- Lines the hollow middle of a robot joint: the harness runs inside, while the motor shaft spins round it at about 3,000 rpm.
- It turns with the joint's output and carries that side's encoder ring.
- Datum: outer face of the output flange, z = 0. Flange hub: bore 20.02 mm, 6 mm thick.
- Spinning bores round the tube: 29 mm up to z = 63.5, 27 mm up to the bearing, 24.5 mm from there to z = 102, and 21 mm in the motor's encoder ring at z = 102.5 to 103.7.
- Ball bearing 20 × 27 × 4 mm in the motor shaft, at z = 81.5 to 85.5.
- Encoder hub: bore 19 mm, z = 109.5 to 113, slid along to set its air gap and held by an M2 set screw.
- The harness twists up to 270° each way and must not chafe; its plugs are drawn through.
- 3,000 a year.

A harness wants the widest bore that the spinning shaft allows. A tube of 22 mm outside and 17 mm inside keeps 2.5 mm of air to the 27 mm bore. Drawn 6061 tube gives both diameters directly, so only the ends are turned.

At the flange the tube steps down to 20 mm, which makes a shoulder against the hub's inner face; it is bonded there. A tube 113.5 mm long, held over only 6 mm, would let the encoder ring wander. The free end therefore has a 19.98 mm journal for the ball bearing, close to the ring.

Beyond the journal comes an 18.98 mm seat. Its shoulder lies 0.5 mm below the encoder hub's place, which leaves travel for setting the air gap. About 1 mm of wall remains there, enough for a set screw that only holds a light ring.

Both mouths are flared, to 18.6 and 17.8 mm, to ease the twisting wires out. A plain cone would still end in a corner of about 112° at the face, which can chafe wires that bend aside there. Both corners are therefore rounded to 0.3 mm and polished, which opens the mouths to 19.0 and 18.2 mm at the very faces.

The model, in build123d:

```python
"""Large cable tube. The output flange's outer face, z = 0 in the brief, lies at z = 5.5 here."""

import math
from types import SimpleNamespace as Sizes
from build123d import *

CLOSE_PLAY = 0.01  # on the radius, where a seat must run true
MOUTH_ROUND = 0.3  # polished, for the wires that bend aside at both mouths
SPACER_L = 3
LARGE = Sizes(
    name="Large", screw=4, r=59, belly_r=61.8, belly_z=86, mouth=17.5, cross=80, length=154,
    cut_z=116.3, cut_slant=23, band_z=125.5, band_slant=19.5, cap_edge=6, cap_screw_r=53, cap_screw_turn=0, cap_screw_length=20,
    ring_t=5.5, collar_r=57,
    land_r=57.5, ring_seal=110,  # seals
    flange_r=53.5, flange_top=17, rim_z=11.2, dowel=(4, 16), ring_bore_r=41.5, pilot_r=43.5, pilot_h=2.5, ring_screw_r=47.5,  # coupling
    ring_screw_length=12, rim_screw_length=10, output_screw_r=38.5, output_screw_length=12,  # its screws
    reducer_r=55, output_r=42.5, output_z=11.5, case_z=21.5, seat_z=52, case_screw_r=51, case_screw_length=40,  # reducer
    spline_r=31.7, hub_r=28, roller=6, rollers=36, input_r=17.5, input_bore_r=14.5, input_top=69, o_ring=58,  # its inside
    stator_r=42.5, stator_z=59, stack=13, winding=5.5, rim=2.2, gap_r=31.5, rotor_bore_r=25.5,  # motor
    shaft_r=15, shaft_bore_r=12.25, flats=28, groove_r=14.3, circlip_t=1.5, dog_screw_length=10,  # motor shaft
    ratchet_z=97.8, ratchet_root_r=19.5, ratchet_tip_r=25.4, tooth=(10, 3), tooth_fillet=1, ratchet_steel="steel C45",  # ratchet
    clutch="Large clutch", clutch_r=18, clutch_strip=0.6, clutch_waves=4,  # its clutch
    tube_r=11, tube_bore_r=8.5, journal_r=10, tube_bearing_r=13.5, tube_bearing_z=87,  # cable tube in a 6704 bearing
    room_r=57.5, deck=85, way_half=20, way_x=47, way_z=67, notch_x=36,  # housing's deck and cable way
    post_r=48, post_foot=5.5, lower_post=20, upper_post=10, pillar=50, board_r=53, board_flat=40, board_eye_r=13, board_slot=(-31, 24),  # boards
    motor_ring_r=21, output_ring_r=19, code_r=17.5, pole=1.5, reader="iC-MU150",  # encoders
    plugs=dict(tube=(7, 22, 0), tube_bus=(-5, 19, 0), branch=(21, 15, 0), branch_bus=(22, 25, 0), motor=(26, -18.5, 270), brake=(-33, -22, 0), video=(23, 38, 0)),  # x, y, turn on the drive board
    solenoid_x=-31, solenoid_r=11, solenoid_h=26, armature_r=5.5, rod_r=1.5, rod_tip=101.5, stroke=5, pull_in=5, holding=20,  # solenoid and its newtons
    bridge_t=2, nose_length=8, setting=3,  # its bridge, and its height over it
)
SMALL = Sizes(
    name="Small", screw=3, r=42, belly_r=45, belly_z=64, mouth=13.5, cross=57, length=120,
    cut_z=87, cut_slant=24, band_z=95.5, band_slant=19.5, cap_edge=5, cap_screw_r=37, cap_screw_turn=60, cap_screw_length=16,
    ring_t=4.5, collar_r=40.5,
    land_r=41, ring_seal=76,  # seals
    flange_r=37.5, flange_top=13, rim_z=8.8, dowel=(3, 12), ring_bore_r=26.5, pilot_r=28.5, pilot_h=2, ring_screw_r=32.5,  # coupling
    ring_screw_length=10, rim_screw_length=8, output_screw_r=27, output_screw_length=10,  # its screws
    reducer_r=40, output_r=30, output_z=10.5, case_z=17, seat_z=41, case_screw_r=37, case_screw_length=30,  # reducer
    spline_r=21.7, hub_r=20.5, roller=4, rollers=36, input_r=12.5, input_bore_r=9.5, input_top=55, o_ring=38,  # its inside
    stator_r=30, stator_z=48, stack=10, winding=4.5, rim=1.8, gap_r=21.5, rotor_bore_r=16.5,  # motor
    shaft_r=11, shaft_bore_r=8.75, flats=20, groove_r=10.5, circlip_t=1.2, dog_screw_length=6,  # motor shaft
    ratchet_z=64, ratchet_root_r=14, ratchet_tip_r=25, tooth=(5, 1.5), tooth_fillet=3, ratchet_steel="spring steel",  # ratchet
    clutch="Clutch", clutch_r=14, clutch_strip=0.35, clutch_waves=3,  # its clutch
    tube_r=8.5, tube_bore_r=6, journal_r=7.5, tube_bearing_r=10.5, tube_bearing_z=55.1,  # cable tube in a 6702 bearing
    room_r=41.2, deck=65, way_half=15, way_x=33.5, way_z=52, notch_x=20,  # housing's deck and cable way
    post_r=36.5, post_foot=0, lower_post=12, upper_post=8, pillar=40, board_r=40.4, board_flat=30, board_eye_r=7.5, board_slot=(-20.5, 13),  # boards
    motor_ring_r=15, output_ring_r=14, code_r=14.5, pole=1.28, reader="iC-MU",  # encoders
    plugs=dict(tube=(3, 21, 0), tube_bus=(3, 12, 0), branch=(16, 13.5, 0), branch_bus=(14.5, 22.5, 0), motor=(19, -8, 90), brake=(-28, -16, 0), video=(22.5, -18.5, 0)),  # x, y, turn on the drive board
    solenoid_x=-24, solenoid_r=6, solenoid_h=26, armature_r=3, rod_r=2, rod_tip=67, stroke=3, pull_in=1.8, holding=3,  # solenoid and its newtons
    bridge_t=3, nose_length=4, setting=0, bridge_post=16,  # its bridge, and its height over it
)
RATCHET_T = 2
SHIM_T, CLUTCH_GAP, THRUST_T, LINING_T = 0.5, 1.2, 1, 0.8  # slip clutches
ENCODER_BOARD_T = 2
CODE = Sizes(t=1.2, pairs=32, tracks=3.6, play=0.5)  # an encoder ring's magnet: a master track, and inside it a nonius track of one pole pair less
READER_H, READER_GAP = 0.9, 0.4  # the chip that reads both tracks, and its air gap
HUB_T, HUB_SETTING = 3.5, 0.5  # an encoder ring's hub stands off its shoulder, so that a feeler gauge can set the air gap
for size in (LARGE, SMALL):  # levels that follow from the stack of parts
    size.stack_top = size.stator_z + size.stack
    size.encoder_z = size.deck + size.post_foot + size.lower_post
    size.board_z = size.encoder_z + ENCODER_BOARD_T + size.upper_post
    size.bridge_z = size.encoder_z if size is LARGE else size.deck + SPACER_L
    size.solenoid_z = size.bridge_z + size.bridge_t + size.setting
    size.ratchet_seat = size.ratchet_z - LINING_T - THRUST_T - CLUTCH_GAP - SHIM_T
    size.circlip_z = size.ratchet_z + RATCHET_T + LINING_T + THRUST_T
    size.groove_z = size.circlip_z - 0.1  # the spring holds the circlip against the groove's far flank
    size.motor_hub_z = size.encoder_z - READER_H - READER_GAP - CODE.t - HUB_T
    size.output_hub_z = size.encoder_z + ENCODER_BOARD_T + READER_H + READER_GAP + CODE.t
    size.shaft_top = size.motor_hub_z + HUB_T - HUB_SETTING
    size.tube_top = size.output_hub_z + HUB_T + HUB_SETTING
    size.master_r = CODE.pairs * size.pole / math.pi
    size.header = (4, size.board_r - 12)  # where the two boards plug together


def half_section(*points):
    """The sketch of a round piece, from its (radius, z) corners."""
    with BuildSketch(Plane.XZ) as sketch:
        Polygon(*points, align=None)
    return sketch.sketch


def wall_section(outside, inside):
    """The sketch between two contours that both run upward."""
    return half_section(*outside, *inside[::-1])


def cable_tube_contours(s):
    """Flange seat, journal for the bearing in the motor shaft, and the encoder ring's seat."""
    seat, journal, end = s.journal_r, s.journal_r - CLOSE_PLAY, s.journal_r - 0.5 - CLOSE_PLAY
    neck, shoulder = s.tube_bearing_z - 2, s.output_hub_z - HUB_SETTING
    outside = [(seat - 0.3, s.ring_t), (seat, s.ring_t + 0.3), (seat, s.output_z), (s.tube_r, s.output_z), (s.tube_r, neck), (journal, neck + 1),
               (journal, shoulder), (end, shoulder), (end, s.tube_top - 0.3), (end - 0.3, s.tube_top)]
    inside = [(s.tube_bore_r + 0.8, s.ring_t), (s.tube_bore_r, s.ring_t + 2), (s.tube_bore_r, s.tube_top - 1), (s.tube_bore_r + 0.4, s.tube_top)]
    return outside, inside


s = LARGE

with BuildPart() as liner:
    revolve(wall_section(*cable_tube_contours(s)), Axis.Z)
    levels = liner.edges().filter_by(GeomType.CIRCLE).group_by(Axis.Z)
    fillet([level.sort_by(SortBy.RADIUS)[0] for level in (levels[0], levels[-1])], MOUTH_ROUND)  # the inner edge of each end face

result = liner.part
```
